A small cable chain brings leads to a carriage that runs on a rail. This part ties the chain's moving end to the carriage's steel bar.

Datum: the bar's centreline (x), its short end (y, inward) and its rail-side face (z, away from the rail).
- Bar: 4.76 mm thick, 38 mm wide. A notch takes away x = −19 to 2 mm over the first 30 mm.
- Two 3.4 mm holes in the bar at x = 13.2 mm, y = 5 and 23 mm.
- Chain end link: 22 mm long, 15 mm wide in z. Its floor sits at x = −8 mm and faces −x, centred on y = −2 mm and z = 0. Two 2.2 mm tapping screws, 11 mm apart in y.
- The rail's top passes at z = −11.5 mm; a ball block begins at y = 34 mm.
- At one end of its travel this end of the bar passes between two belt pulleys. Their rims reach in to x = −19 and 19 mm, and up to z = −1 mm.
- The chain pulls with a few newtons, at 100 mm/s.
- 100 a year.

The link's middle lies level with the bar's rail-side face, so it needs backing on both sides of that plane. The part is therefore two blocks in one. The larger lies under the bar, 26 × 44 × 10 mm. The smaller stands up into the notch, level with the bar's far face and 1 mm clear of the notch's edge.

Together they form a wall 14.8 mm high and 22 mm long behind the link. Two 1.7 mm pilot holes, 7 mm deep, take its screws.

The depth of 10 mm is set by the rail, which then passes 1.5 mm below. The inner end stops 3 mm short of the ball block, and the side at x = 18 mm passes the pulley's rim with 1 mm to spare.

Two 2.3 mm pilot holes run through the larger block under the bar's own holes, for 2.9 mm tapping screws. The loads are a few newtons, so printed PA12 holds these threads well, and a stepped shape costs the printer nothing extra.

The model, in build123d:

```python
"""Chain arm. Screwed under the bar's short end; it carries the chain's moving end.

x and z are measured as in the brief, but y = 0 lies 211.5 mm inward from the bar's short end.
"""

from build123d import *

UP = (0, 0, 1)
RIGHT = (1, 0, 0)
LEFT = (-1, 0, 0)
BACK = (0, 1, 0)
FROM_TOP = (Align.CENTER, Align.CENTER, Align.MAX)
PLATE = 4.76
POD_PITCH = 315
BLOCK = (34, 40)
BAR_W = 38
BAR_END = 54
BAR_NOTCH = (21, 30)
CLAMP_ON = 40
CLAMP_SCREWS = (13.2, 18)
CHAIN = (15, 10)
CHAIN_Y = -13
CHAIN_END = 22
CHAIN_FLOOR = 1.5
CHAIN_SCREWS = 11
CHAIN_ARM_DEEP = 10
CHAIN_LAP = 9


def at(x, y, z, way=UP, across=None):
    """A place whose own z points along way."""
    return Location(Plane((x, y, z), across or (RIGHT if abs(way[0]) < 0.9 else BACK), way))


def grid(dx, dy, z=0, way=UP):
    """Two or four places about the origin."""
    return [at(x, y, z, way) for x in sorted({-dx / 2, dx / 2}) for y in sorted({-dy / 2, dy / 2})]


def on(places, pattern):
    return [place * spot for place in places for spot in pattern]


def sunk(places, depth):
    return [place * Pos(0, 0, -depth) for place in places]


BAR_TAIL = POD_PITCH / 2 + BAR_END
ABOUT_FACE = Rot(0, 0, 180)
CLAMP = Pos(0, POD_PITCH / 2 + CLAMP_ON, 0)
MOVING_END = at(CHAIN_Y + CHAIN[1] / 2, CHAIN_LAP - BAR_TAIL - CHAIN_END / 2, 0, LEFT, UP)
CLAMP_SCREW_PLACES = on([CLAMP * Pos(-CLAMP_SCREWS[0], 0, 0)], grid(0, CLAMP_SCREWS[1], PLATE))
CHAIN_ARM_SCREWS, CHAIN_END_SCREWS = on([ABOUT_FACE], CLAMP_SCREW_PLACES), grid(0, CHAIN_SCREWS, CHAIN_FLOOR)


def block(x, y, z):
    """A box between three pairs of coordinates."""
    return Solid.make_box(abs(x[1] - x[0]), abs(y[1] - y[0]), abs(z[1] - z[0]), Plane((min(x), min(y), min(z))))


def drill(places, d, depth, above=0):
    with Locations(*sunk(places, -above)):
        Cylinder(d / 2, depth + above, align=FROM_TOP, mode=Mode.SUBTRACT)


wall, middle, edge = MOVING_END.position.X, MOVING_END.position.Y, BAR_W / 2 - 1
with BuildPart() as part:
    add(block((wall, BAR_NOTCH[0] - BAR_W / 2 - 1), (middle - CHAIN_END / 2, middle + CHAIN_END / 2), (0, PLATE)))
    add(block((wall, edge), (middle - CHAIN_END / 2, -POD_PITCH / 2 - BLOCK[1] / 2 - 3), (-CHAIN_ARM_DEEP, 0)))
    drill(sunk(CHAIN_ARM_SCREWS, PLATE), 2.3, CHAIN_ARM_DEEP)
    drill(on([MOVING_END], sunk(CHAIN_END_SCREWS, CHAIN_FLOOR)), 1.7, 7)

result = part.part
```
